- This part joins a cross beam to the two posts of a track's side frame, at each corner of a 4.65 kg sand crawler.
- Datum: midway between the posts, in their fore-and-aft mid-plane; x points outward.
- Posts: upright plates 6 mm thick and 23 mm wide fore and aft, with inner faces at x ±29. Their tops are 11 mm below the datum. Each has 3.4 mm holes 38 and 55 mm below the datum, for 2.9 × 16 mm thread-forming screws.
- Beam: a plate 4 mm thick and 64 mm high, centred on the datum's height. Its end is at x −41.5 and its inner face 2 mm from the mid-plane. Seven M2.5 bolts stand in a column at x −46.5, 9 mm apart.
- At two corners the beam lies ahead of the mid-plane, at two behind it. One shape should serve all four.
- Load: about 5.9 N m at the bolts, in the beam's plane, when the crawler is lifted by one track.
- Sun, sand, 60 °C. Eight a year.

Slots, a tongue and screw holes in three directions, eight times a year: that suits laser-sintered PA12, with no tool.

A 4 mm tongue lies on the mid-plane, so the beam can bolt to either face and one shape fits every corner. Lifting turns the joint with 5.9 N m; over the 54 mm column of bolts the outermost sees about 70 N, or 7 MPa on the tongue.

Two slots, 6.2 mm wide and 51 mm deep, drop over the posts and have a lead-in at the bottom. The depth lets the slots hold the posts upright. Screws enter through the outer cheeks, pass the posts and bite in the web, which is 6 mm thick to surround their 2.3 mm pilots. The cheeks are 10 mm thick. The screws' heads sit 2.5 mm deep in them, which leaves about 7 mm of a 16 mm screw in the web.

The top slopes down outward, and both faces carry seven shallow flutes.

The model, in FreeCAD:

```python
"""Shoulder. Its origin is the brief's datum, midway between the posts and 11 mm above their tops; +x is outward."""

import FreeCAD as App
import Part
from FreeCAD import Vector

PLAY = 0.2  # between printed pieces that push together
LEAD = 0.5  # lead-in chamfers
M3_CLEAR = 3.4
PILOT = 2.3
HEAD_ROOM = 6
TRACK_X = 260
FRAME_IN, PLATE_T = 29, 6  # from the track's middle to a side plate
FRAME_OUT = FRAME_IN + PLATE_T
POST_TOP = 182
AXIS_Z = 193
BEAM_L = 437
BEAM_H = 64
BOLT_X = 213.5
BOLT_PITCH = 9
BOLTS = 7
BOLT_CLEAR = 2.9
LAP_T, LAP_X = 4, 208  # the shoulder's tongue behind the beam
HALF_WIDTH, SHOULDER_LOW, SHOULDER_EAVE, SHOULDER_TOP, EAVE_L, RIDGE_X = 300, -62, -3, 36, 11, 222
SHOULDER_T, CHEEK_T, FLUTE_W, FLUTE_DEPTH, FLUTE_PITCH, FLUTES, FLUTE_MARGIN = 6, 10, 3.5, 0.7, 5.5, 7, 4
POST_SCREW_ZS, POST_SCREW_SINK = (-55, -38), 2.5
X = Vector(1, 0, 0)
Y = Vector(0, 1, 0)
BOTH = (-1, 1)


def span(width, middle=0):
    return middle - width / 2, middle + width / 2


def block(xs, ys, zs):
    size = [abs(b - a) for a, b in (xs, ys, zs)]
    return Part.makeBox(*size, Vector(min(xs), min(ys), min(zs)))


def bore(diameter, mouth, way, depth):
    """A hole from its mouth along way."""
    return Part.makeCylinder(diameter / 2, depth, Vector(*mouth), way)


def prism(points, ends):
    corners = [Vector(x, min(ends), z) for x, z in points]
    face = Part.Face(Part.makePolygon(corners + corners[:1]))
    return face.extrude(Y * abs(ends[1] - ends[0]))


def flute(x, y, low, high):
    """An upright slot with round ends, cut FLUTE_DEPTH to each side of y."""
    r = FLUTE_W / 2
    y -= FLUTE_DEPTH
    a, b = Vector(x - r, y, low + r), Vector(x + r, y, low + r)
    c, d = Vector(x + r, y, high - r), Vector(x - r, y, high - r)
    wire = Part.Wire([
        Part.Arc(a, Vector(x, y, low), b).toShape(),
        Part.LineSegment(b, c).toShape(),
        Part.Arc(c, Vector(x, y, high), d).toShape(),
        Part.LineSegment(d, a).toShape(),
    ])
    return Part.Face(wire).extrude(Y * (2 * FLUTE_DEPTH))


BOLT_ZS = [BOLT_PITCH * (k - (BOLTS - 1) / 2) for k in range(BOLTS)]
CHEEK = HALF_WIDTH - TRACK_X

lap, beam_end, ridge = LAP_X - TRACK_X, BEAM_L / 2 + PLAY - TRACK_X, RIDGE_X - TRACK_X
eave = CHEEK - EAVE_L


def roof(x):
    return SHOULDER_TOP + (SHOULDER_EAVE - SHOULDER_TOP) * (x - ridge) / (eave - ridge)


shoulder = prism([(-CHEEK, SHOULDER_LOW), (CHEEK, SHOULDER_LOW), (CHEEK, SHOULDER_EAVE), (eave, SHOULDER_EAVE), (ridge, SHOULDER_TOP),
                  (lap, SHOULDER_TOP), (lap, -BEAM_H / 2), (-CHEEK, -BEAM_H / 2)], span(CHEEK_T))
shoulder = shoulder.makeFillet(3, [e for e in shoulder.Edges
                                   if e.BoundBox.YLength > CHEEK_T - 0.01 and e.BoundBox.ZMin >= SHOULDER_EAVE - 0.01])

tall = span(-3 * SHOULDER_LOW)
for s in BOTH:
    shoulder = shoulder.cut(block((lap, beam_end), (s * LAP_T / 2, s * CHEEK_T), tall))  # the beam lies on either face of the tongue
    shoulder = shoulder.cut(block((-FRAME_OUT, FRAME_IN), (s * SHOULDER_T / 2, s * CHEEK_T), tall))
    for k in range(FLUTES):
        x = FLUTE_PITCH * (k - (FLUTES - 1) / 2)
        shoulder = shoulder.cut(flute(x, s * SHOULDER_T / 2, SHOULDER_LOW + FLUTE_MARGIN, roof(x) - FLUTE_MARGIN))

for s in BOTH:
    a, b = span(PLATE_T + PLAY, s * (FRAME_IN + PLATE_T / 2))
    shoulder = shoulder.cut(prism([(a - LEAD, SHOULDER_LOW), (b + LEAD, SHOULDER_LOW), (b, SHOULDER_LOW + 1), (b, POST_TOP - AXIS_Z),
                                   (a, POST_TOP - AXIS_Z), (a, SHOULDER_LOW + 1)], span(CHEEK_T)))  # slot for a truss's post
    for z in POST_SCREW_ZS:
        shoulder = shoulder.cut(bore(HEAD_ROOM, (s * CHEEK, 0, z), X * -s, POST_SCREW_SINK))
        shoulder = shoulder.cut(bore(M3_CLEAR, (s * CHEEK, 0, z), X * -s, PLATE_T))
        shoulder = shoulder.cut(bore(PILOT, (s * FRAME_IN, 0, z), X * -s, 9))

for z in BOLT_ZS:
    shoulder = shoulder.cut(bore(BOLT_CLEAR, (BOLT_X - TRACK_X, -LAP_T / 2, z), Y, LAP_T))

result = shoulder.removeSplitter()
Part.show(result)
```
